- Keeps room air from leaking in at the sides, so that a fume extractor's suction acts at its nose.
- It lies on a flat deck. Mm: x forward from the rear of the machine, y from the centreline, height above the deck.
- Lid: a rib 1.2 wide comes down to height 4.05. It runs across at x 27.5, forward along y ±77.5 to x 182, then outward to the side walls at y ±102.
- The lid swings on an axis at x 10, 34 below the deck, so the rear run of the rib arrives moving forward as well as down.
- Room: a filter opening reaches y ±72 and back to x 32; screw wells begin at y ±83; the deck ends at x 19 and x 187.5.
- The latch can spare about 2 N for this seal.
- Flux smoke; 8,000 a year.

A soft strip that a thin rib can sink into asks little of the latch. I use semi-closed EPDM foam, 6 mm thick with an adhesive back. The rib squeezes it to 4.05 mm, about a third, at 3 kPa. Over some 510 mm of rib, 1.2 mm wide, that is about 2 N.

The seal is die cut in one piece from sheet, so there are no butt joints to leak. It is 10 mm wide, nearly all the room between filter opening and screw wells, and forgives a lid that sits slightly off.

The rear run doesn't lie centred under the rib but 2.5 mm further back, from x 20 to 30. When the swinging rib first reaches the foam's top, it is still at about x 22.4. A centred strip would begin at 22.5, and the rib would catch its edge and push it forward. Set back, the strip is met on its top.

The model, in build123d:

```python
"""Lid seal."""

from math import radians, tan
from build123d import *

HALF = 106
RIM = 40.2
WALL = 3
GAP = 0.3
DRAFT = 1
SLOPE = tan(radians(DRAFT))
DECK_Z = (34, 75)
SEAL_T = 6
GUIDE_X = (27.5, 182)
GUIDE_Y = 77.5
STRIP_W = 10
STRIP_BACK = 2.5  # the seal's rear run lies back, so that the swinging guide lands on its top


def side(z, inset=0):
    """(y, z) on the drafted side wall."""
    return HALF - inset - abs(z - RIM) * SLOPE, z


def outline(points, radius=0):
    with BuildSketch() as sketch:
        Polygon(*points, align=None)
        if radius:
            fillet(sketch.vertices(), radius)
    return sketch.sketch


def guide_outline(width, reach, back=0):
    """The line round the filter along which the lid closes on the deck."""
    x0, x1, w = GUIDE_X[0] - back, GUIDE_X[1], width / 2
    half = [(x0 - w, GUIDE_Y + w), (x1 - w, GUIDE_Y + w), (x1 - w, reach), (x1 + w, reach), (x1 + w, GUIDE_Y - w), (x0 + w, GUIDE_Y - w)]
    return outline(half + [(x, -y) for x, y in reversed(half)])


with BuildPart() as seal:
    with BuildSketch() as strip:
        add(guide_outline(STRIP_W, side(DECK_Z[1], WALL + GAP)[0], STRIP_BACK))
        fillet(strip.vertices(), 1)
    extrude(amount=SEAL_T)

result = seal.part
```
